The robot's vertical arm is pulled up and down by an open AT5 belt, 50 mm wide, along its left side. Each end of the belt has to be held and tensioned on the arm.

Datum: the belt's middle, on its face between the teeth, which point to the arm. The arm's side face is 17 mm behind the datum. It has a T-slot for M5 nuts running along the belt, 48 mm to one side of the belt's middle. Beyond each end of the belt is an end plate with a clearance hole for an M8 screw, in line with the belt's middle and 9.25 mm behind the datum. Pretension is 1,300 N and the drive adds 1,300 N at most. A 72 × 70 mm clamp plate goes on top of the belt, with eight M5 screws beside it: 31 mm to each side of the belt's middle, and 10 and 28 mm to each side of the middle of the plate's 70 mm length. Two per robot, one at the top and one at the bottom, 600 a year.

The pull should go into a screw in line with the belt, not into friction on a T-slot. So the M8 tension screw takes all 2,600 N, about 71 MPa in its thread section, and two M5 slot nuts only keep the block square.

The block is sawn from aluminium bar and milled, 70 mm long. Its belt face has fourteen grooves at 5 mm pitch, 3.6 mm wide and 1.5 mm deep, so each belt tooth carries 2,600 / 14 = 186 N on average. Eight M5 threads beside the ribs take the clamp.

An ear only 10 mm thick reaches over the T-slot. Its two slots allow 8 mm of travel while the belt is drawn tight.

The M8 thread lies in the middle of the 15.5 mm body, which leaves 3.75 mm of metal on each side. It is cut 25 mm deep from both ends, so one part serves at the top and at the bottom of the arm. Anodised, with threads masked.

CAD program (CadQuery, mm):

```python
"""Y anchor. Holds an end of the Y belt. An M8 screw in line with the belt takes its pull; two slot nuts keep it square on the arm."""

import cadquery as cq

CLEAR = {3: 3.4, 4: 4.5, 5: 5.5, 6: 6.6, 8: 9, 12: 13.5}
BLOCK_H = 33
PLATE_T = 15
BELT_W = 50
BELT_PITCH = 5
BELT_Z = 5
Y_REACH = 151  # from the pulley's axis to the belt's straight run
GROOVE = (3.6, 1.5)
ANCHOR_L = 70
ANCHOR_GROOVES = 14
ANCHOR_SLOT = 8
CLAMP_W = 72
CLAMP_SCREWS = [(x, y) for x in (-31, 31) for y in (-28, -10, 10, 28)]
ARM_FRONT = -352
HEAD_T = 25
HEAD_Y = ARM_FRONT - HEAD_T
Y_DRIVE = (-208, HEAD_Y - PLATE_T, 290)
Y_W = 80
Y_MID = HEAD_Y - BLOCK_H - Y_W / 2
SLOT_X = 20
Y_ANCHOR_EAR = (38, 58, 10)
Y_ANCHOR_SCREW = 20

Y_BELT_X, Y_BELT_Y = Y_DRIVE[0] + Y_REACH, Y_DRIVE[1] - BELT_Z - BELT_W / 2
Y_TENSION = ((Y_BELT_X + GROOVE[1] - Y_W / 2) / 2, Y_BELT_Y)


def belt_grip(anchor):
    """Adds the ribs between the belt's teeth to an anchor whose belt face is z = 0, and taps it for the clamp on each side of them."""
    ribs = (
        cq.Workplane("XY")
        .rect(BELT_W, ANCHOR_L)
        .extrude(-GROOVE[1])
        .copyWorkplane(cq.Workplane("XY"))
        .rarray(1, BELT_PITCH, 1, ANCHOR_GROOVES)
        .rect(BELT_W, GROOVE[0])
        .cutBlind(-GROOVE[1])
    )
    return (
        anchor.union(ribs)
        .copyWorkplane(cq.Workplane("XY"))
        .pushPoints(CLAMP_SCREWS)
        .hole(5)
    )


back, (root, tip, ear) = Y_BELT_X + Y_W / 2, Y_ANCHOR_EAR
section = [(-CLAMP_W / 2, -GROOVE[1]), (-CLAMP_W / 2, back), (tip, back), (tip, back + ear), (root, back + ear), (root, -GROOVE[1])]
anchor = cq.Workplane("XZ").polyline(section).close().extrude(ANCHOR_L / 2, both=True)
anchor = belt_grip(anchor)

slots = (
    cq.Workplane("XY")
    .pushPoints([(Y_BELT_Y - Y_MID + SLOT_X, s * Y_ANCHOR_SCREW) for s in (-1, 1)])
    .slot2D(ANCHOR_SLOT + CLEAR[5], CLEAR[5], 90)
    .extrude(back)
)
tension = (
    cq.Workplane("XZ", origin=(0, ANCHOR_L / 2, Y_BELT_X - Y_TENSION[0]))
    .circle(8 / 2)
    .extrude(25)
)
anchor = anchor.cut(slots).cut(tension).cut(tension.mirror("XZ"))

result = anchor
```
